- Drives two pistons of an air compressor from an engine; 20,000 a year.
- Datum: x along the shaft from midway between the cylinders, rear positive; mm.
- Rods: bores 36, 21.8 wide, at x = ±47.5. Stroke 50, the two 180° apart.
- Main bushes: bores 38.00, from x = ±80 out to ±105. Their inner end faces, 49 across, take end thrust.
- Front: a coupling hub with a 1:10 taper bore, 27.8 at x = −140 and 30.0 at −118; key 6 × 6 × 14, centred at −128; M20 × 1.5 nut, 22 high, on the hub's front face.
- Oil at 4 bar fills a room behind the rear end. It must reach both rods and both bushes.
- The shaft goes in from the rear through a 96 bore.
- Loads: 10.5 kN on one rod at a time; 150 N m peak; 3,000 rpm.

One piece has to carry bending and torque together, so it is forged in 42CrMo4, then induction hardened and ground where it runs. Both throws lie in one plane, which becomes the forging's parting plane.

The journals are 37.95 and the crankpins 35.95, for 0.05 play. With 10.5 kN on a crankpin, 45 from the nearer bush's centre on a 185 span, the moment is 356 N m, or about 78 MPa in the pin. Sharp corners where the crankpins meet the webs and the journals meet the cheeks would multiply that stress and start fatigue cracks, so each has a fillet of radius 1. A plain one would foul the rods, which leave only 0.1 a side, so all are sunk 0.4 into both surfaces and clear even a sharp-edged bore by 0.15. That leaves 35.15 of a crankpin. At its inner end, 330 N m then makes 77 MPa, which the fillet raises about 2.4 times, to 185 MPa; 42CrMo4 bears 300 or more in repeated bending. A thick slanting web joins the two throws. The webs reach 47 from the axis, so they pass the 96 bore. Cheeks at x = ±79.85 leave 0.3 end float.

Oil enters 10 off the axis, clear of the centre hole, and follows 6 mm drillings from journal to pin to pin to journal. The taper grows from 28 to 30.4 and runs past the hub at its large end, so the nut always pulls the hub tight. A groove relieves the thread where it meets the taper.

The model, in FreeCAD:

```python
"""Crankshaft."""

from math import atan2, copysign, cos, degrees, hypot, radians, sin, tan
import FreeCAD as App
import Part
from FreeCAD import Vector

SIDES = (-1, 1)  # front, rear
PLAY = 0.05
THROW = 25
PITCH = 95
JOURNAL, CRANKPIN, CRANKPIN_W, THRUST_X, END_FLOAT = 38, 36, 22, 80, 0.3
CHEEK_X, CHEEK_R = THRUST_X - END_FLOAT / 2, 25
FILLET_R, FILLET_SINK = 1, 0.4  # sunk into both surfaces, to clear the edges of rods and bushes
NOSE_X, TAIL_X, CENTRE_DEPTH = -165, 105, 5
NOSE_D = 20
RELIEF_D = 17.6
RELIEF_W = 4
TAPER_X, TAPER_L, TAPER_D, TAPER = -138, 24, 28, 0.1  # 1:10, from its small end
KEY_X = -128
KEY_L = 14
KEY_W = 6
KEY_FLOOR = 11
MID_WEB = [(33, THROW, 22, 22), ((PITCH - CRANKPIN_W) / 2, THROW, 22, 22)]
END_WEB = [((PITCH + CRANKPIN_W) / 2, 17, 30, 24), (59.5, 17, 30, 24), (73, 10, 37, 28), (78.5, 10, 37, 28)]
OILWAY, OIL_LEAD, OIL_X, OIL_ANGLE, OIL_ENTRY_Y = 6, 5, 92, 40, -10  # tail to journal to pin to pin to journal
OIL_EXIT = Vector(
    PITCH / 2,
    CRANKPIN / 2 * sin(radians(OIL_ANGLE)),
    THROW + CRANKPIN / 2 * cos(radians(OIL_ANGLE)),
)
OILWAYS = [
    (Vector(TAIL_X, OIL_ENTRY_Y, 0), Vector(OIL_X - 1, OIL_ENTRY_Y, 0)),
    *[(Vector(s * OIL_X, -JOURNAL / 2, 0), Vector(s * OIL_X, OILWAY / 2, 0)) for s in SIDES],
    *[(OIL_EXIT * s, end * s) for s in SIDES for end in (Vector(OIL_X + 1, 0, 0), OIL_EXIT * -0.02)],
]


def polygon(points):
    return Part.Face(Part.makePolygon([*points, points[0]]))


def about_x(profile):
    return polygon([Vector(x, y, 0) for x, y in profile]).revolve(Vector(0, 0, 0), Vector(1, 0, 0), 360)


def drilling(start, end):
    way = end - start
    depth = way.Length
    way.normalize()
    bore = Part.makeCylinder(OILWAY / 2, depth + OIL_LEAD, start - way * OIL_LEAD, way)
    point = Part.makeCone(OILWAY / 2, 0, OILWAY / 2 / tan(radians(59)), end, way)
    return bore.fuse(point)


def flipped(rows):
    """The same web sections for the front throw."""
    return [(-x, -z, h, w) for x, z, h, w in reversed(rows)]


def ovals(rows):
    wires = []
    for x, z, h, w in rows:
        wire = Part.Wire([Part.Ellipse(Vector(0, 0, 0), h, w).toShape()])
        # long axis along Z, facing +X
        wire.Placement = App.Placement(Vector(x, 0, z), App.Rotation(Vector(1, 0, 1), 180))
        wires.append(wire)
    return Part.makeLoft(wires, True, True)


def raised_strips(reach, width, depth, taper):
    """A round-ended bar through the webs, narrowing from y = 0 toward both sides."""
    tip = width / 2 - depth * tan(radians(taper))
    section = polygon([
        Vector(reach, -depth, 0),
        Vector(reach, -depth, tip),
        Vector(reach, 0, width / 2),
        Vector(reach, depth, tip),
        Vector(reach, depth, 0),
    ])
    straight = section.extrude(Vector(-2 * reach, 0, 0))
    rounded = section.revolve(Vector(reach, 0, 0), Vector(0, 1, 0), 180)
    half = straight.fuse(rounded)
    return half.fuse(half.rotated(Vector(0, 0, 0), Vector(0, 1, 0), 180)).removeSplitter()


def crank_webs():
    (x, z, _, w), back = MID_WEB[0], END_WEB[-1][0] - 0.5
    outline = [(back - 4, 35), (back, 0), (back - 4, -35), (4 - back, -35), (-back, 0), (4 - back, 35)]
    draft = polygon([Vector(px, py, -50) for px, py in outline]).extrude(Vector(0, 0, 100))
    webs = (
        ovals(flipped(END_WEB))
        .fuse(ovals(flipped(MID_WEB) + MID_WEB))
        .fuse(ovals(END_WEB))
        .common(draft)  # forging draft
    )
    for s in SIDES:
        webs = webs.fuse(Part.makeCylinder(CHEEK_R, 6, Vector(s * CHEEK_X, 0, 0), Vector(-s, 0, 0)))
    strips = raised_strips(0.65 * hypot(x, z), 13, w + 1, 7)
    strips = strips.rotated(Vector(0, 0, 0), Vector(0, 1, 0), -degrees(atan2(z, x)))
    return webs.fuse(strips)  # raised strips


def taper_r(x):
    return (TAPER_D + (x - TAPER_X) * TAPER) / 2


JOURNAL_R, SHOULDER_X = (JOURNAL - PLAY) / 2, TAPER_X + TAPER_L
NOSE = [(NOSE_X, NOSE_D / 2 - 1.2), (NOSE_X + 1.2, NOSE_D / 2), (TAPER_X, NOSE_D / 2), (TAPER_X, TAPER_D / 2),
        (SHOULDER_X, taper_r(SHOULDER_X)), (SHOULDER_X, JOURNAL_R - 1), (SHOULDER_X + 2, JOURNAL_R), (-CHEEK_X, JOURNAL_R)]
TAIL = [(TAIL_X, JOURNAL_R - 1), (TAIL_X - 2, JOURNAL_R), (CHEEK_X, JOURNAL_R)]


def make_key():
    r = KEY_W / 2
    left, right = KEY_X - KEY_L / 2 + r, KEY_X + KEY_L / 2 - r
    a, b = Vector(left, KEY_FLOOR, -r), Vector(right, KEY_FLOOR, -r)
    c, d = Vector(right, KEY_FLOOR, r), Vector(left, KEY_FLOOR, r)
    outline = Part.Wire([
        Part.LineSegment(a, b).toShape(),
        Part.Arc(b, Vector(right + r, KEY_FLOOR, 0), c).toShape(),
        Part.LineSegment(c, d).toShape(),
        Part.Arc(d, Vector(left - r, KEY_FLOOR, 0), a).toShape(),
    ])
    return Part.Face(outline).extrude(Vector(0, KEY_W, 0))


def sunk_fillet(x, z, r, way):
    """The ring to cut where a pin or journal of radius r leaves the face at x, toward way."""
    inset = FILLET_R - FILLET_SINK
    return Part.makeTorus(r + inset, FILLET_R, Vector(x + way * inset, 0, z), Vector(1, 0, 0))


shaft = crank_webs()
for s in SIDES:
    shaft = shaft.fuse(
        Part.makeCylinder(
            (CRANKPIN - PLAY) / 2,
            CRANKPIN_W,
            Vector(s * PITCH / 2 - CRANKPIN_W / 2, 0, s * THROW),
            Vector(1, 0, 0),
        )
    )
for end in (NOSE, TAIL):
    x = end[0][0]  # with a 60 degree centre hole
    shaft = shaft.fuse(
        about_x([(x - copysign(CENTRE_DEPTH, x), 0), (x, CENTRE_DEPTH * tan(radians(30))), *end, (end[-1][0], 0)])
    )
shaft = shaft.removeSplitter()
shaft = shaft.cut(
    about_x([
        (TAPER_X - RELIEF_W, RELIEF_D / 2),
        (TAPER_X, RELIEF_D / 2),
        (TAPER_X, NOSE_D),
        (TAPER_X - RELIEF_W, NOSE_D),
    ])
)
shaft = shaft.cut(make_key())
for s in SIDES:
    shaft = shaft.cut(sunk_fillet(s * CHEEK_X, 0, JOURNAL_R, s))
    for end in SIDES:  # of the crankpin
        face = s * PITCH / 2 + end * CRANKPIN_W / 2
        shaft = shaft.cut(sunk_fillet(face, s * THROW, (CRANKPIN - PLAY) / 2, -end))
for start, end in OILWAYS:
    shaft = shaft.cut(drilling(start, end))

result = shaft.removeSplitter()
Part.show(result)
```
